- Holds two guide pins in the back of a fibre ferrule, so that a departing plug cannot draw them out.
- Datum: the ferrule's axis and rear face; mm.
- Pins at ±2.3: neck diameter 0.45 for the first 0.3 behind the face, then a head of diameter 0.7, 0.6 long.
- Eight fibres leave the rear face within ±1.5 of the axis and are already in place.
- The ferrule's collar is 7 x 3 and 2.0 long; collar and keeper share a shell seat 2.3 long.
- The wall behind has an opening 5.7 wide for fibres and heads.
- The plug pushes the ferrule rearward with up to 12 N, through this part.
- It must go on sideways, by hand; a second shell half then closes that side.
- 0 to 70 °C; 100,000 a year.

Because pins and fibres are already there, the keeper has to slip on from the side, which makes it a fork. It is blanked from 0.25 mm stainless spring steel 301, thin enough for the 0.3 mm necks and for the room left in the seat.

Two slots, 0.5 mm wide, pass the 0.45 mm necks but catch the 0.7 mm heads by 0.1 mm on each side. They are twice as wide as the strip is thick, which suits blanking. A 3.2 mm notch between them clears the fibres, and a bridge 1 mm high joins the tines.

Outside, the keeper matches the collar at 7 x 3 mm. Its ends lap the wall beside the opening by 0.65 mm each, so the plug's push gives about 12 / (2 x 0.65 x 3) = 3 MPa. No bend or clip is needed, since the shell shuts it in.

The model, in FreeCAD:

```python
"""Pin keeper. A fork that hangs on the pins' necks while the shell half with the seat lies open side up, and passes the fibres."""

import FreeCAD as App
import Part
from FreeCAD import Vector

COLLAR_W = 7
COLLAR_H = 3
PIN_PITCH = 4.6
KEEPER_T = 0.25
KEEPER_NOTCH = 3.2
KEEPER_SLOT = 0.5


def rounded_plate(width, x, y, radius):
    """A plate centred on x, y, with its upright edges rounded."""
    corner = Vector(x - width / 2, y - COLLAR_H / 2, 0)
    plate = Part.makeBox(width, COLLAR_H, KEEPER_T, corner)
    upright = [e for e in plate.Edges if abs(e.tangentAt(e.FirstParameter).z) > 0.9]
    return plate.makeFillet(radius, upright)


# The cutters run out past the fork's open side, so only their inner corners round it.
notch = rounded_plate(KEEPER_NOTCH, 0, 0.5 - COLLAR_H / 2, 0.3)

slot = rounded_plate(KEEPER_SLOT, PIN_PITCH / 2, KEEPER_SLOT / 2 - COLLAR_H / 2, 0.2)

result = (
    rounded_plate(COLLAR_W, 0, 0, 0.3)
    .cut(notch)
    .cut(slot)
    .cut(slot.mirror(Vector(0, 0, 0), Vector(1, 0, 0)))
)
Part.show(result)
```
